Inside a magnetorheological damper, a steel ring must stay centred round a steel core while fluid streams between them. This plate does it at the rod's end.

- Datum: the core's end face, 28.8 mm across, with a 13 mm recess 1.1 mm deep in its middle.
- The ring's bore is 30.4 mm. At the datum it steps out to a 34 mm seat.
- The rod comes from the other side. It narrows from 8 to 6 mm on a cone of 20 degrees a side, and its thread goes on into the core, which clamps the plate.
- The fluid leaves through the 0.8 mm gap, 74 mm² in all, and should not be throttled again.
- When the rod pushes in, the ring hangs back with up to 1.6 kN, and the plate must carry it along.
- Magnetic flux must not pass from core to ring here.
- One per damper, ten a year.

A steel plate would short the magnet's flux past the gap, so this one is 7075, which is also strong enough to be thin.

It centres on both parts: a pilot 1 mm high fits the core's recess, and the 33.97 mm rim fits the ring's seat. The hole opens into a 20 degree cone, on which the rod seats without play.

Four curved slots, 2.2 mm wide, lie over the gap. Together they open 152 mm², twice the gap's area. Between them stand four webs, 5.5 mm wide, which cover about a quarter of the gap's mouth, and these carry the ring. The slots alone would still throttle the fluid: where the gap meets them, the webs would leave only 57 of its 74 mm² open.

So the underside has a groove over the gap, 2 mm wide and 1.2 mm deep, turned all the way round, and the fluid under each web escapes to the slots on both sides. That gives it 2 x 2.3 = 4.6 mm², for the 4.5 mm² of gap that a web covers.

The groove leaves the webs 3.3 mm thick, and the ring bears on the rim alone. Each web takes 400 N about 2.6 mm out from its root: 1040 / 10 = 104 MPa. The root is pulled at the groove's corner, which is rounded to 0.4 mm and still raises this to about 180 MPa. As the ring bears here only when the rod pushes in, that is a swing of 90 MPa about a mean of 90. 7075 bears some 160 MPa in lasting reversal, and about 135 on top of such a mean, so the webs last under a load that comes back at every step.

The plate is turned, and the slots are milled after that.

The part in CadQuery (millimetres):

```python
"""Upper guide plate."""

import math
import cadquery as cq

ROD_D = 8
ROD_THREAD = 6
ROD_PLAY = 0.04
ROD_CONE = 20
CORE_D = 28.8
FLUID_GAP = 0.8
CORE_PILOT_D = 13
CORE_PILOT = 1
PLATE_D = 34
UPPER_PLATE_T = 4.5
PORT_W, PORT_ANGLE, PORTS = 2.2, 60, 4
PORT_R = (CORE_D + FLUID_GAP) / 2
GROOVE_W, GROOVE_DEEP, GROOVE_ROOT = 2, 1.2, 0.4  # the webs are pulled at the groove's corners, so these are rounded

ROD_R = (ROD_D - ROD_PLAY) / 2


def plate_section(thick, hole, mouth):
    """With a mouth wider than the hole, a cone for the rod joins the two."""
    r, pilot = PLATE_D / 2 - 0.015, CORE_PILOT_D / 2 - 0.01
    cone = [(hole / 2, thick - (mouth - hole) / 2 / math.tan(math.radians(ROD_CONE)))] if mouth > hole else []
    return [(hole / 2, -CORE_PILOT), (pilot, -CORE_PILOT), (pilot, 0), (r, 0), (r, thick - 0.3), (r - 0.3, thick), (mouth / 2, thick), *cone]


UPPER_PLATE = (UPPER_PLATE_T, ROD_THREAD + 0.1, 2 * ROD_R)


def groove():
    """The groove in the underside, over the fluid gap. It joins the ports under the webs."""
    r0, r1, wall = PORT_R - GROOVE_W / 2, PORT_R + GROOVE_W / 2, GROOVE_DEEP - GROOVE_ROOT
    return (
        cq.Workplane("XZ")
        .moveTo(r0, 0)
        .lineTo(r1, 0)
        .lineTo(r1, wall)
        .tangentArcPoint((r1 - GROOVE_ROOT, GROOVE_DEEP), relative=False)
        .lineTo(r0 + GROOVE_ROOT, GROOVE_DEEP)
        .tangentArcPoint((r0, wall), relative=False)
        .close()
        .revolve(360, (0, 0), (0, 1))
    )


def port(thick):
    """A round-ended slot along the fluid gap, centred on +x."""
    r0, r1 = PORT_R - PORT_W / 2, PORT_R + PORT_W / 2
    c, s = math.cos(math.radians(PORT_ANGLE / 2)), math.sin(math.radians(PORT_ANGLE / 2))
    return (
        cq.Workplane("XY")
        .moveTo(r0 * c, -r0 * s)
        .threePointArc((r0, 0), (r0 * c, r0 * s))
        .tangentArcPoint((r1 * c, r1 * s), relative=False)
        .threePointArc((r1, 0), (r1 * c, -r1 * s))
        .tangentArcPoint((r0 * c, -r0 * s), relative=False)
        .close()
        .extrude(thick)
    )


def guide_plate(thick, hole, mouth):
    plate = (
        cq.Workplane("XZ")
        .polyline(plate_section(thick, hole, mouth))
        .close()
        .revolve(360, (0, 0), (0, 1))
        .cut(groove())
    )
    for i in range(PORTS):  # ports over the fluid gap
        plate = plate.cut(port(thick).rotate((0, 0, 0), (0, 0, 1), i * 360 / PORTS))
    return plate


result = guide_plate(*UPPER_PLATE)
```
